- The fixed half of a small knife switch; it also feeds current (up to 40 mA) from a cell's spring.
- Datum: a rivet's axis on a plastic wall, x toward the blade's pivot, y up. The rivet has a 3 mm barrel and clamps the cell's spring on top of this part.
- The part lies on a seat 0.35 mm above the wall. Two ledges, 1 mm wide at x = ±3.4, have their tops at y = -4.5 and can stop it from turning.
- The blade is 0.6 mm thick and slides flat on the wall. It pivots at x = 15.4, y = 0 and comes down from above. When shut, its lower edge runs from x = 2.3, y = 3.9 to x = 8.4, y = 0.3.
- The blade must slip in between wall and contact, and be gripped, every time a child closes it.
- 20,000 a year.

The blade is 0.6 mm thick and the gap behind the contact 0.35 mm, so each closing lifts the contact by 0.25 mm. That needs a spring that also conducts: phosphor bronze, 0.25 mm thick, nickel-plated and stamped in a progressive die.

A ring of 4.5 mm radius with a 3.2 mm hole lies under the cell's spring. Its lower side is a straight foot that stands on both ledges, so the blade's push can't turn it round the rivet.

An arm 2.8 mm wide runs along the bottom, below the shut blade. At x = 8.4 a finger of the same width rises to y = 3.2 and overlaps the blade by nearly 3 mm.

The finger's top bends 35° away from the wall on a 0.8 mm radius and runs on for 1.4 mm. This lip catches the descending blade and leads it in behind. Wear and lasting spring force are to be tested.

The model, in OpenSCAD:

```openscad
/*
Contact. The origin is on the rivet's axis, at the part's back face: z = 0 is the seat, 0.35 mm above the wall, and z points away from the wall.
*/

$fn = 96;

EYELET_HOLE = 3.2;
SEAT_R = 4.5;
CONTACT_T = 0.25;
FINGER_X = 8.4;
FINGER_W = 2.8;
FINGER_H = 3.2;
LIP_ANGLE = 35;
LIP_R = 0.8;
LIP_L = 1.4;

ARM_FILLET = 1;
FOOT_FILLET = 0.5;
eps = 0.01;

// Points of an arc about c, from angle a to angle b
function arc(c, r, a, b) =
    let (n = ceil($fn * abs(b - a) / 360))
    [for (i = [0:n]) let (t = a + (b - a) * i / n) c + r * [cos(t), sin(t)]];

// A ring with a straight foot under the spring, an arm that passes below the shut blade, and a finger that rises to that height.
module contact_outline(height) {
    left = FINGER_X - FINGER_W / 2;
    right = FINGER_X + FINGER_W / 2;
    arm = FINGER_W - SEAT_R;

    // Both ends of the arm and the corner below the finger
    offset(r = -ARM_FILLET) offset(delta = ARM_FILLET)
        polygon(concat(
            arc([0, 0], SEAT_R, 180, asin(arm / SEAT_R)),
            [[left, arm], [left, height], [right, height]],
            arc([right - ARM_FILLET, ARM_FILLET - SEAT_R], ARM_FILLET, 0, -90),
            arc([FOOT_FILLET - SEAT_R, FOOT_FILLET - SEAT_R], FOOT_FILLET, -90, -180)
        ));
}

module contact() {
    linear_extrude(CONTACT_T)
        difference() {
            contact_outline(FINGER_H);
            circle(d = EYELET_HOLE);
        }
}

// The lip leads the blade in behind the finger
module lip() {
    axis = [0, CONTACT_T + LIP_R];
    along = LIP_L * [cos(LIP_ANGLE), sin(LIP_ANGLE)];
    outer = arc(axis, CONTACT_T + LIP_R, -90, LIP_ANGLE - 90);
    inner = arc(axis, LIP_R, LIP_ANGLE - 90, -90);

    translate([FINGER_X, FINGER_H, 0])
        rotate([90, 0, 90])
            linear_extrude(FINGER_W, center = true)
                polygon(concat(
                    [[-eps, 0]],
                    outer,
                    [outer[len(outer) - 1] + along, inner[0] + along],
                    inner,
                    [[-eps, CONTACT_T]]
                ));
}

union() {
    contact();
    lip();
}
```
